This part holds a floor jack's handle at 13, 40.5 or 68 degrees back from upright, against a 466 Nm pull. From the handle's pivot, where a 29.7 mm journal that turns with the handle can carry it, a 22 mm frame bar lies 56 mm back and 72 mm down and can take the torque, while a 25 mm stop bar, 51 mm back and 23 mm down, must pass untouched; a pump plunger's head fills the space up to 18 mm behind the pivot, from 28 mm below it downwards. A sprung 12 mm rod on the handle, parallel to it and 17 mm ahead of its centreline, ends 50 mm from the pivot when locked and lifts 10 mm, and the handle's flange sweeps round at 60 mm. The yearly number is 400.

The rod meets the plate about 53 mm from the pivot, so 466 Nm becomes 8.8 kN on one notch wall. The rim has a 59 mm radius, just inside the flange's sweep, and overlaps the rod by 6.5 mm at its centreline. In 12 mm plate the tooth between two notches, 13 mm wide at its root, is sheared at 8,800 / (12 × 13) = 56 MPa. The round rod touches a flat wall only along a line. As the rim is round, that line is 8.1 mm long on a notch's back wall, but √(59² − 23.5²) − 50 = 4.1 mm on its front wall. There the pressure peaks at √(8,800 × 115,000 / (π × 6 × 4.1)) = 3,620 MPa if the handle is forced forward as hard, with 115,000 MPa for the stiffness of steel on steel. Wear steel of 450 HB starts to yield there at about 2,100 MPa, but is crushed only at a mean of some 4,400 MPa, against 2,840 MPa here. So a full pull leaves a fine line in the wall, and the notch holds. The steel also resists the rod's knocks.

The three notches are 13 mm wide, so the rod drops in with 0.5 mm on each side, and 1 mm is left under its end.

The plate hangs on the journal and is welded to the frame bar, 91 mm away, which takes 5.1 kN. Its hole for the stop bar is 27 mm, so none of the torque goes there. The front edge is cut back to clear the plunger's head by 3 mm. The whole outline, notches included, is one laser cut.

The part in CadQuery (millimetres):

```python
"""Lock plate. Three notches take the lock rod, and the rear tie bar takes their torque.

It is drawn flat about the handle's pivot: x runs back and y up."""

from math import cos, radians, sin
import cadquery as cq

PLAY = 0.1  # on the journal's hole
SLIP = 0.4  # on cut holes that only pass or locate a piece
TIE_D = 22
REAR_TIE = (1284, 122)
HINGE, LEAN, SWING, NOTCHES = (1228, 194), 13, 55, 3
LEG_R = 25
LEVER_R = 60
LEVER_LEAN = 35
CAM_D = 32
TRUNNION_D = 30
STOP_D = 25
STOP_R = 56
STOP_ANGLE = -24
LOCK_V = -17
LOCK_S = 50
LOCK_R = 59
LOCK_T = 12
NOTCH_W = 13


def polar(centre, r, angle):
    return centre[0] + r * cos(radians(angle)), centre[1] + r * sin(radians(angle))


LEVER = polar((0, 0), LEVER_R, LEVER_LEAN - 90)
THROAT = (LEVER[0] - CAM_D / 2 + 3, -LEG_R)  # the plate passes behind the plunger's head here


def discs(*circles):
    """Discs as thick as the plate, as (centre, diameter)."""
    sketch = cq.Workplane("XY")
    for centre, d in circles:
        sketch = sketch.moveTo(*centre).circle(d / 2)
    return sketch.extrude(LOCK_T)


tie, stop, eye = (REAR_TIE[0] - HINGE[0], REAR_TIE[1] - HINGE[1]), polar((0, 0), STOP_R, STOP_ANGLE), TIE_D / 2 + 7

sector = (
    cq.Workplane("XY")
    .polyline([(-LEG_R, 0), (2 * LOCK_R, 0), (-LEG_R - 10, 2 * LOCK_R)])
    .close()
    .extrude(LOCK_T)
)
web = (
    cq.Workplane("XY")
    .polyline([(0, 0), (0, -LEG_R), THROAT, polar(tie, eye, 200), polar(tie, eye, 0), polar(stop, STOP_D / 2 + 8, 0), (LOCK_R, 0)])
    .close()
    .extrude(LOCK_T)
)

part = (
    cq.Workplane("XY")
    .circle(LOCK_R)
    .extrude(LOCK_T)
    .intersect(sector)
    .union(web)
    .union(discs(((0, 0), 2 * LEG_R), (tie, 2 * eye), (stop, STOP_D + 16)))
    .cut(discs(((0, 0), TRUNNION_D + PLAY), (tie, TIE_D + SLIP), (stop, STOP_D + 2)))
)

notch = (
    cq.Workplane("XY")
    .box(NOTCH_W, LOCK_R, LOCK_T, centered=(True, False, False))
    .translate((LOCK_V, LOCK_S - 1, 0))
)
for n in range(NOTCHES):
    part = part.cut(notch.rotate((0, 0, 0), (0, 0, 1), -LEAN - n * SWING / (NOTCHES - 1)))

result = part
```
